Two driven wheels pull an 18 kg mower up wet 40% slopes, and each needs a tread that bites into turf: 40,000 a year. The tread sits on a smooth rim of glass-filled polyamide, 62 mm wide, whose radius falls from 107.5 mm at the inner edge to 106.9 mm at the outer, and it turns in an arch that begins 125 mm from the axle, to which 5 mm must stay free. Each wheel carries 60 N and up to 10 N·m, in mud, sun and frost, and also crosses paving.

Grip on wet grass comes from digging in, so the tread carries 96 six-sided studs in 32 rows of three. Each stands about 7.5 mm above a band 3 to 3.7 mm thick and narrows from about 15 to 7 mm across flats. The taper lets mud fall out and stiffens the root. Every second row is mirrored, so the studs do not follow one another in the same track. The outer radius is 118 mm, which leaves 7 mm to the arch.

TPU resists abrasion on paving and bonds to polyamide when it is moulded over it. At 10 N·m the bond carries 93 N on about 41,800 mm², or 0.002 MPa, so the smooth rim needs no keys, and no tyre has to be stretched on and glued.

The studs point outward all round, so eight jaws form them and open sideways.

The part in FreeCAD (millimetres):

```python
"""Tyre."""

import math
import FreeCAD as App
import Part
from FreeCAD import Vector

WHEEL_R = 118
DRAFT = math.tan(math.radians(1))
TREAD_W, TREAD_R, DRUM_R, STUD_ROWS, STUD_BASE, STUD_TOP = 62, 110.5, 107.5, 32, 15.5, 7
STUD_LANES = (-21.5, -4.3, 12.9)


def polar(r, angle):
    return r * math.cos(math.radians(angle)), r * math.sin(math.radians(angle))


def turned(profile):
    """A profile (r, z) revolved about the upright."""
    points = [Vector(r, 0, z) for r, z in profile]
    face = Part.Face(Part.makePolygon(points + points[:1]))
    return face.revolve(Vector(0, 0, 0), Vector(0, 0, 1), 360)


def drum_r(z):
    return DRUM_R - 0.6 * DRAFT * (z + TREAD_W / 2)


half = TREAD_W / 2


def stud(lane):
    wires = []
    for across_flats, x in ((STUD_BASE + 1.5, TREAD_R - 1.6), (STUD_TOP, WHEEL_R - 0.05)):
        corners = [polar(across_flats / math.sqrt(3), 60 * k) for k in range(6)]
        points = [Vector(x, y, lane + z) for y, z in corners]
        wires.append(Part.makePolygon(points + points[:1]))
    return Part.makeLoft(wires, True, True)


tyre = turned([(DRUM_R, -half), (TREAD_R - 0.7, -half), (TREAD_R, 0.7 - half), (TREAD_R, half - 0.7), (TREAD_R - 0.7, half), (drum_r(half), half)])
studs = [
    stud(lane * (-1) ** row).rotated(Vector(0, 0, 0), Vector(0, 0, 1), 360 * (row + 0.5) / STUD_ROWS)
    for row in range(STUD_ROWS)
    for lane in STUD_LANES
]

result = tyre.multiFuse(studs)
Part.show(result)
```
